- The face to which every tool on a small robot arm is bolted.
- Outer face to ISO 9409-1-31.5-4-M5: rim 40 h8, recess 20 H7 and 6 deep, four M5 on a 31.5 circle at 45°, one 5 H7 pin hole at 0°.
- Inner side, a reducer's output: 12 bore, twelve M3 threads, also on a 31.5 circle, at 15° and every 30° on; 2.5 mm dowel at 180°. Grease behind it must stay in.
- The output stands 4 proud of a housing 62 across.
- For setting zero, a 3 mm key beside that housing, 32 from the axis at 270°, must find a slot in this part.
- Keep it short: at most 13 between the two faces.
- 5 kg centred 100 beyond the face; 18 N·m of twist at peak.
- Wet wiping and frequent tool changes; 400 a year.

Both bolt patterns share one 31.5 mm circle, so the first question is which reducer screws survive. Of the twelve, four lie under the M5 holes and two crowd the pin hole. Six remain, at 75, 105, 165, 195, 255 and 285°. At 18 N·m each carries 18 / (6 × 0.01575) = 190 N sideways, and a dowel helps. Their heads sit in counterbores 3.5 mm deep, just below the tool's face.

Stainless steel gives the M5 threads a long life under tool changes and needs no paint on the fitting faces. Rim, recess and face are turned in one chucking, so they run true to each other.

The disc is 11 mm thick: a 6 mm recess over a 5 mm floor. An 11.96 mm spigot centres it in the reducer, and an O-ring in a face groove round the spigot holds the grease.

A lug, 3 mm thick and narrowing to 10 mm at its tip, reaches out past the housing. The zero key drops into its slot.

The part in CadQuery (millimetres):

```python
"""Tool flange. Its face is ISO 9409-1-31.5-4-M5; z = 0 lies on the J6 output."""

import math
import cadquery as cq

WRIST = 85
LEAD_IN = 0.5
FIT = 0.04  # play of a pilot, here taken off the spigot
PRESS = 0.02  # a seat is so much under its pin; a dowel's other hole is as much over
MARK_WIDE, MARK_DEEP = 3, 2  # zero marks: at a joint's zero a 3 mm key drops into a notch on each of its links
CLEAR = {3: 3.4, 4: 4.5, 5: 5.5, 6: 6.6, 8: 9, 10: 11}
SINK = {3: 6.2, 4: 7.8, 5: 9.5, 6: 11, 8: 14.5}
CUP_14_LENGTH, CUP_14_OUT_PCD, CUP_14_DOWEL, CUP_14_BORE = 30, 31.5, (2.5, 8), 12
CORD, CORD_GROOVE, CORD_DEEP = 1.5, 2, 1.15  # O-rings in face grooves
OUTPUT_RING = 14
NOSE_Z = 38
J6_ADAPTER = 6
FLANGE_D, FLANGE_RECESS, FLANGE_RECESS_DEEP, FLANGE_PCD, FLANGE_PIN = 40, 20, 6, 31.5, 5  # ISO 9409-1-31.5-4-M5
FLANGE_ANGLES, FLANGE_SINK = (75, 105, 165, 195, 255, 285), 3.5
J6_MARK_R, FLANGE_LUG = 32, (10, 3)  # the J6 zero key lies just outside the reducer, in a keyway under the wrist and in a lug of the flange
J6_UNIT_Z = NOSE_Z + J6_ADAPTER
FLANGE_THICK = WRIST - J6_UNIT_Z - CUP_14_LENGTH


def polar(radius, angle):
    return (radius * math.cos(math.radians(angle)), radius * math.sin(math.radians(angle)))


def turned(*points):
    """Revolves a (radius, z) outline about z."""
    return cq.Workplane("XZ").polyline(points).close().revolve(360, (0, 0, 0), (0, 1, 0))


def blind(d, deep):
    """A hole down from the origin that ends in the point of a 140 degree drill."""
    tip = d / 2 * math.tan(math.radians(20))
    return turned((0, 0), (d / 2, 0), (d / 2, -deep), (0, -deep - tip))


def flange_lug():
    """A circle about the origin, joined by tangents to a base below it."""
    radius, wide, out = FLANGE_D / 2, FLANGE_LUG[0] / 2, J6_MARK_R + MARK_DEEP
    angle = math.degrees(math.atan2(-out, wide) + math.acos(radius / math.hypot(wide, out)))
    x, y = polar(radius, angle)
    return (
        cq.Workplane("XY")
        .moveTo(-x, y)
        .lineTo(-wide, -out)
        .lineTo(wide, -out)
        .lineTo(x, y)
        .threePointArc((0, radius), (-x, y))
        .close()
        .extrude(FLANGE_LUG[1])
        .edges("|Z")
        .edges("<Y")
        .fillet(2)
    )


spigot = CUP_14_BORE / 2 - FIT / 2
flange = turned(
    (0, -2),
    (spigot - LEAD_IN, -2),
    (spigot, -2 + LEAD_IN),
    (spigot, 0),
    (FLANGE_D / 2, 0),
    (FLANGE_D / 2, FLANGE_THICK - LEAD_IN),
    (FLANGE_D / 2 - LEAD_IN, FLANGE_THICK),
    (FLANGE_RECESS / 2 + LEAD_IN, FLANGE_THICK),
    (FLANGE_RECESS / 2, FLANGE_THICK - LEAD_IN),
    (FLANGE_RECESS / 2, FLANGE_THICK - FLANGE_RECESS_DEEP),
    (0, FLANGE_THICK - FLANGE_RECESS_DEEP),
).union(flange_lug())

# The groove for the O-ring
inner, outer = ((OUTPUT_RING + CORD + way * CORD_GROOVE) / 2 for way in (-1, 1))
flange = flange.cut(cq.Workplane("XY").circle(outer).circle(inner).extrude(CORD_DEEP))

# Tool screws, and clearance holes with the screws' heads sunk
flange = (
    flange.faces(">Z")
    .workplane(origin=(0, 0, FLANGE_THICK))
    .polarArray(FLANGE_PCD / 2, 45, 360, 4)
    .hole(5)
)
flange = (
    flange.faces(">Z")
    .workplane(origin=(0, 0, FLANGE_THICK))
    .pushPoints([polar(CUP_14_OUT_PCD / 2, angle) for angle in FLANGE_ANGLES])
    .cboreHole(CLEAR[3], SINK[3], FLANGE_SINK)
)

# The tool's pin, and the dowel that clocks the flange on the reducer
pin = blind(FLANGE_PIN + PRESS / 2, 7).translate((FLANGE_PCD / 2, 0, FLANGE_THICK))
dowel = (
    blind(CUP_14_DOWEL[0] - PRESS, CUP_14_DOWEL[1] / 2 + 1)
    .rotate((0, 0, 0), (1, 0, 0), 180)
    .translate((-CUP_14_OUT_PCD / 2, 0, 0))
)
flange = flange.cut(pin).cut(dowel)

# The zero mark, a notch that runs out through the lug
notch = (
    cq.Workplane("XY", origin=(0, -J6_MARK_R - 2, -1))
    .slot2D(4 + MARK_WIDE, MARK_WIDE, 90)
    .extrude(FLANGE_LUG[1] + 0.5 + 1)
)
result = flange.cut(notch)
```
